- Pivot shaft on which a robot's wrist fork swings round the tip of the forearm.
- Datum: middle of the tip, along the pivot axis.
- Tip: 45 mm bore from −50 to +50.
- On each side follow a 26 mm spacer and a taper roller bearing 45 × 75 × 20. The bearings' inner rings end at ±96.
- The shaft is pushed in from one side once fork and tip are in line. It must clamp rings, spacers and tip together.
- A separate washer with three M6 screws on a 26 mm circle closes the far end.
- Covers leave a space 67 mm across, out to ±108.
- Load: up to 6 kN across the axis at one bearing, as a levelling rod pulls on the fork off centre.
- 400 a year; greased and sealed.

Access from one side suggests a headed shaft. It is turned from 42CrMo4 bar in one piece, so only one end needs threads.

The shank is 44.98 mm and slides through tip, spacers and bearings. It is 191 mm long under the head, 1 mm less than the 192 mm stack, so the end washer presses on the bearing and not on the shaft.

The head is 52 mm across and 5 mm thick. It bears on the inner ring and ends at 101, inside the cover's space.

The more heavily loaded bearing carries 6 kN at 36 mm from the tip's edge. That makes 216 N·m and about 24 MPa in a 45 mm shaft. The bearing's bore sets the diameter, and the reserve goes into stiffness.

Three M6 threads, 17 mm deep, take the washer's screws.

The part in CadQuery (millimetres):

```python
"""Wrist shaft."""

import math
import cadquery as cq

EDGE = 0.5  # the chamfer on turned edges
PITCH, CORE = 1, 5  # the M6 end threads
WRIST_BORE = 45
CAP_SPIGOT = 7
SHIM = 1
WRIST_WASHER = (52, 5)
FORK_OUT = 104
PIN_PLAY = 0.02
WRIST_END = FORK_OUT - CAP_SPIGOT - SHIM

shaft = (
    cq.Workplane("XY", origin=(0, 0, 1 - WRIST_END))
    .circle((WRIST_BORE - PIN_PLAY) / 2)
    .extrude(2 * WRIST_END - 1)
    .faces("<Z")
    .edges()
    .chamfer(EDGE)
)
head = (
    cq.Workplane("XY", origin=(0, 0, WRIST_END))
    .circle(WRIST_WASHER[0] / 2)
    .extrude(WRIST_WASHER[1])
    .faces("<Z or >Z")
    .edges()
    .chamfer(EDGE)
)

# blind threads are drilled deeper
d, depth = 6, 17
r, small = d / 2, CORE / 2
drill_depth = depth + 3 * PITCH
thread = (
    cq.Workplane("XZ")
    .polyline([
        (0, -1),
        (r, -1),
        (r, depth),
        (small, depth),
        (small, drill_depth),
        (0, drill_depth + small * math.tan(math.radians(20))),
    ])
    .close()
    .revolve(360, (0, 0), (0, 1))
    .val()
)
end_threads = (
    cq.Workplane("XY", origin=(0, 0, 1 - WRIST_END))
    .polarArray(13, 0, 360, 3)
    .eachpoint(lambda loc: thread.moved(loc), True)
)

result = shaft.union(head).cut(end_threads)
```
